Two live contact strips have to be held, insulated, inside the brass tube of a 12 V switch. Taking the stop in the tube as datum, the bore is 10 mm on the switch side and narrows to 9.4 mm beyond; a return spring, 9.2 mm outside and 7.6 mm inside, seats 10 mm from the stop and pushes with 6 to 9 N. The strips are 0.4 × 2.5 mm with their inner faces 2.8 mm apart, have 1 mm holes at 2.5 and 6.5 mm from the stop on the switch side, and run out at both ends, to a moving bridge on one side and to soldered wires on the other. The block must slide out for repair, and 10,000 a year are wanted.

The spring already pushes towards the stop, so the block needs no fastener and slides out once the spring is removed. It is transfer moulded in phenolic, which insulates and stands the heat of soldering, with both strips in the mould. The mould closes on the strips before the phenolic flows in; in compression moulding the charge and the punch would bend them. Phenolic fills their holes and keys them.

The block is 9.85 mm across at the stop, for 0.15 mm of play in the bore, and tapers by 0.5° so that it leaves the mould. Its rim overlaps the step by 0.225 mm all round. That is narrow, but 9 N on 6.8 mm² is only 1.3 MPa.

At the other end a spigot, 7.2 mm across and 2.5 mm long, centres the spring with 0.2 mm a side. It keeps the spring, which touches the tube, away from the live strips.

CAD program (OpenSCAD, mm):

```openscad
// Contact block. Moulded round both contacts; z = 0 is the face that the return
// spring holds on the stop in the tube, and the switch side is -z.

$fn = 96;

DRAFT = 2;
STEM_DRAFT = 0.5;
SPIGOT_D = 7.2;
SPIGOT_L = 2.5;
CONTACT_T = 0.4;
CONTACT_W = 2.5;
CONTACT_L = 30.5;
CONTACT_Z = 15.5;
CONTACT_GAP = 2.8;
CONTACT_HOLE = 1;
CONTACT_HOLES = [18, 22, 29];
BLOCK_D = 9.85;
BLOCK_Z = 40;  // the stop in the tube, from the same origin as CONTACT_Z
BLOCK_L = 10;

// Two holes key it in the block, and the third takes the wire.
module contact() {
    translate([0, -CONTACT_GAP / 2, CONTACT_Z - BLOCK_Z])
        rotate([90, 0, 0])
            linear_extrude(CONTACT_T)
                difference() {
                    offset(r = 0.6) offset(delta = -0.6)
                        translate([-CONTACT_W / 2, 0])
                            square([CONTACT_W, CONTACT_L]);
                    for (y = CONTACT_HOLES)
                        translate([0, y]) circle(d = CONTACT_HOLE);
                }
}

module contacts() {
    for (a = [0, 180]) rotate(a) contact();
}

inserts = true;

// Drafted block with the spigot below it
module block() {
    rotate_extrude()
        polygon([
            [0, 0],
            [0, -BLOCK_L - SPIGOT_L],
            [SPIGOT_D / 2 - SPIGOT_L * tan(DRAFT), -BLOCK_L - SPIGOT_L],
            [SPIGOT_D / 2, -BLOCK_L],
            [BLOCK_D / 2 - BLOCK_L * tan(STEM_DRAFT), -BLOCK_L],
            [BLOCK_D / 2, 0]
        ]);
}

difference() {
    block();
    if (inserts) contacts();
}
```
